A robot's driving camera looks out through a hole in a flat metal nose. A frame is needed that holds the window in front of the lens and clamps the camera from outside. Measure from the lens axis, with z = 0 on the nose's face and outward positive.

- Window: glass, 39.8 mm across and 2 mm thick, bonded in. No screw force may reach it.
- The camera lies behind the 5 mm nose wall. Its four M3 threads, 7 mm deep, are at (±19, ±19).
- The lens is wide-angle, centred about 1.5 mm behind the face; the frame must not cut into its view.
- The flat of the nose is 66 mm wide. A row of 11 mm lamp windows lies 39 mm above the axis.
- Outdoor use, hosing and knocks against door frames.
- 40 a year.

A round window and a round lens suggest a ring, so it is turned from 6061 bar; the mill then adds four countersunk holes.

The outside is 63 mm. That stays on the 66 mm flat and clears the lamp windows by 2 mm, and the screw heads still lie inside the 1 mm edge chamfer.

The window sits from behind in a recess of 40 mm, 2.4 mm deep, against a lip with a 34 mm opening. As the glass is 2 mm thick, it stays 0.4 mm off the nose, and the screws clamp metal on metal. That alone won't keep out a hose, so the ring's back face and the four screw heads are set in a thin film of sealant, which isn't drawn.

In front of the lip the opening widens to 38 mm. From the lens centre the edge then stands at atan(19 / 6.5) = 71° to the axis, so some 140° remain clear.

At 5 mm thick, the ring lets M3 × 16 screws reach 6 mm into the camera and puts 2.6 mm of metal in front of the glass.

The part in CadQuery (millimetres):

```python
"""Lens bezel."""

import cadquery as cq

CLEAR = {2.5: 2.9, 3: 3.4, 4: 4.5, 5: 5.5, 6: 6.6, 8: 9, 10: 11}
PANE_RECESS = 2.4
MODULE_SCREWS = [(y, z) for y in (-19, 19) for z in (-19, 19)]

profile = [
    (40 / 2, 0),
    (63 / 2, 0),
    (63 / 2, 5 - 1),
    (63 / 2 - 1, 5),
    (38 / 2, 5),
    (34 / 2, 3.4),
    (34 / 2, PANE_RECESS),
    (40 / 2, PANE_RECESS),
]

bezel = (
    cq.Workplane("XZ")
    .polyline(profile)
    .close()
    .revolve(360, (0, 0, 0), (0, 1, 0))
    .faces(">Z")
    .workplane(origin=(0, 0, 5))
    .pushPoints(MODULE_SCREWS)
    .cskHole(CLEAR[3], 2.24 * 3, 90)
)

result = bezel
```
